On the open end of a toothed pulley, this part keeps the belt from running off and holds the pulley on its shaft by way of an M5 screw in the shaft's end. The pulley measures 37 mm over its teeth, the belt's back runs at 40.4 mm diameter, and the bore to be bridged is 12 or 16 mm, with the shaft ending 4 mm inside the pulley's face. It turns at up to 1,800 rpm in a pocket 44 mm wide, in a dry housing, and 240 are needed a year.

A flat ring does both jobs, so it is laser-cut from 2 mm S235 sheet, tumbled and zinc-plated.

The outside diameter lies between two neighbours. It must stand above the belt's back at 40.4 mm and clear a pocket of 44 mm. At 42 mm it covers the belt's edge by 0.8 mm and leaves 1 mm to the wall on each side.

The 5.5 mm hole clears the M5 screw and is much smaller than either bore. The ring therefore rests on the pulley's face while the screw pulls it toward the shaft, whose end stays 4 mm back. One size serves the 12 mm and the 16 mm shaft. Tumbling takes the sharp edge off where the belt may touch it.

CAD program (FreeCAD, mm):

```python
"""Pulley flange."""

import FreeCAD as App
import Part
from FreeCAD import Vector

CLEAR = {3: 3.4, 4: 4.5, 5: 5.5, 6: 6.6, 8: 9, 10: 11}
PULLEY_FLANGE_D = 42
FLANGE_T = 2


def disc(d, z0, z1, at=(0, 0)):
    return Part.makeCylinder(d / 2, z1 - z0, Vector(*at, z0))


d = PULLEY_FLANGE_D
bore = CLEAR[5]
height = FLANGE_T

part = disc(d, 0, height)
part = part.cut(disc(bore, 0, height))

result = part
Part.show(result)
```
